Where the crank enters a fishing reel, a gap runs round the turning hub. A collar on the hub hides the gap and sheds rain. Datum: the crank axis; heights from the reel's middle plane.
- Hub: 10 mm cylinder from 13.6 to 46 mm, thicker above, painted silver. The collar turns with it and goes on from the body's end.
- Body: a fixed boss, 15.8 mm across, rises to 16.5 mm. Round it lies a face at 14 mm. The collar may touch neither.
- The rotor turns 14 mm ahead of the axis.
- No load but a stray knock.
- Should look like one piece with the hub.
- 50,000 needed a year.

With no load to carry, the collar is moulded ABS, painted silver to match the hub.

It is bell-shaped. The skirt, 19.2 mm across, hangs over the boss with 0.4 mm of air at the side and ends 0.4 mm above the face, so rain has to turn a corner and creep along the boss to get in. The ceiling inside stands 1.6 mm above the boss. At this width the skirt keeps more than 4 mm from the rotor.

Above the skirt the bell narrows to a neck 14 mm across at its top, 31.5 mm up. Only the last 3 mm of the bore, 10.2 mm wide, fit the hub. They are glued there on some 94 mm², which is ample for a cover. Below that the bore is relieved, so the collar slides on easily. Walls of 1.3 to 2.1 mm suit the mould.

The model, in FreeCAD:

```python
"""Crank collar."""

import FreeCAD as App
import Part
from FreeCAD import Vector

CRANK_COLLAR = [(8.3, 14.4), (9.6, 14.4), (9.5, 19.6), (7.7, 19.9), (7, 31.5), (5.1, 31.5), (5.1, 28.5), (5.7, 28.5), (6.3, 18.4), (8.2, 18.1)]


def circles(shape, radius):
    return [
        e for e in shape.Edges
        if isinstance(e.Curve, Part.Circle) and abs(e.Curve.Radius - radius) < 1e-5
    ]


points = [Vector(r, 0, z) for r, z in CRANK_COLLAR]
profile = Part.Face(Part.makePolygon(points + points[:1]))
piece = profile.revolve(Vector(0, 0, 0), Vector(0, 0, 1), 360)

# Rounded shoulder of the flange, then the outer rim at the top
piece = piece.makeFillet(1.3, circles(piece, 9.5))
piece = piece.makeFillet(1.2, circles(piece, 7))

result = piece
Part.show(result)
```
